In a servo's gear train this pinion turns freely on a fixed 1.99 mm steel pin and carries a 51-tooth aluminium wheel, 0.9 mm thick, which must turn with it and run true. Z = 0 is that wheel's lower face. The pinion drives a 49-tooth wheel of module 0.3, shifted inward by half a module, 9 mm away and lying from Z = 1.2 to 2.7. That ratio is 49:11. A fixed bush ends at Z = -0.05, and another gear on the same pin begins at Z = 3.0. Stall torque is 76 mN m, and speed reaches 3,700 rpm in grease. Allow for 100,000 a year.

The teeth carry 76 / 1.65 = 46 N on a 1.5 mm face and the bore runs directly on a steel pin, so I choose 16MnCr5, hobbed from bar and case hardened.

Eleven teeth shifted outward by half a module avoid undercut and suit the 9 mm centres. Their roots are 2.85 mm across, which leaves 0.4 mm round the 2.02 mm bore.

The aluminium wheel needs both centring and drive. For 0.9 mm the teeth are turned down to 3.7 mm, as a toothed stub to be pressed into a matching hole. The stub's tips centre the wheel and its flanks drive it, while the square shoulder up to the full 4.12 mm tips sets it square. The stub's end has a lead-in.

At 2.95 mm long, the pinion leaves 0.05 mm of end play at each neighbour.

The model, in CadQuery:

```python
"""Pinion 1."""

import cadquery as cq
from math import acos, cos, degrees, pi, radians, sin, tan

SHIFT, PRESSURE_ANGLE = 0.5, 20
MODULE, TEETH = 0.3, 11
TOPPED, BACKLASH = 0.08, 0.02   # topped: taken off the tip diameter, for a land of 0.3 to 0.4 modules

TIP_D = round(MODULE * (TEETH + 2 + 2 * SHIFT) - TOPPED, 3)
ROOT_D = round(MODULE * (TEETH - 2.5 + 2 * SHIFT), 3)

END_PLAY = 0.05
WHEEL_1_Z, WHEEL_1_T = 25.9, 0.9
PINION_3_Z = 28.9
PINION_1_L = PINION_3_Z - END_PLAY - WHEEL_1_Z
STUB_D, STUB_L = 3.7, WHEEL_1_T
BORE_1 = 2.02
BORE_LEAD = 0.15
EDGE_BREAK = 0.2


def polar(r, angle):
    return (r * cos(radians(angle)), r * sin(radians(angle)))


def flank(foot, tip, thin):
    """One involute flank between two diameters, as (radius, degrees from the tooth's middle)."""
    pressure = radians(PRESSURE_ANGLE)
    pitch_r = MODULE * TEETH / 2
    base_r = pitch_r * cos(pressure)
    half = (MODULE * (pi / 2 + 2 * SHIFT * tan(pressure)) - thin) / (2 * pitch_r) + tan(pressure) - pressure
    start = max(base_r, foot / 2)
    radii = [start + (tip / 2 - start) * share for share in (0, 0.25, 0.6, 1)]
    return [(r, degrees(half - tan(acos(base_r / r)) + acos(base_r / r))) for r in radii]


def teeth():
    """The outline of a spur gear with rounded roots, a tooth on +X."""
    step = 360 / TEETH
    side = flank(ROOT_D + 0.6 * MODULE, TIP_D, BACKLASH)
    (foot_r, foot), (tip_r, land) = side[0], side[-1]
    outline = cq.Workplane("XY").moveTo(*polar(foot_r, -foot))
    for k in range(TEETH):
        middle = k * step
        outline = (
            outline
            .spline([polar(r, middle - angle) for r, angle in side[1:]], includeCurrent=True)
            .threePointArc(polar(tip_r, middle), polar(tip_r, middle + land))
            .spline([polar(r, middle + angle) for r, angle in side[-2::-1]], includeCurrent=True)
            .threePointArc(polar(ROOT_D / 2, middle + step / 2), polar(foot_r, middle + step - foot))
        )
    return outline.close()


# The turned blank: a lead-in, the stub, and a square shoulder up to the tips.
turned_away = (
    cq.Workplane("XZ")
    .polyline([
        (STUB_D / 2 - EDGE_BREAK, 0),
        (STUB_D / 2, EDGE_BREAK),
        (STUB_D / 2, STUB_L),
        (STUB_D / 2 + 1, STUB_L),
        (STUB_D / 2 + 1, 0),
    ])
    .close()
    .revolve(360, (0, 0), (0, 1))
)

bore_lead = cq.Solid.makeCone(BORE_1 / 2 + BORE_LEAD, BORE_1 / 2, BORE_LEAD)

result = (
    teeth()
    .extrude(PINION_1_L)
    .cut(turned_away)
    .faces(">Z").workplane(origin=(0, 0, 0))
    .hole(BORE_1)
    .cut(cq.Workplane(obj=bore_lead))
)
```
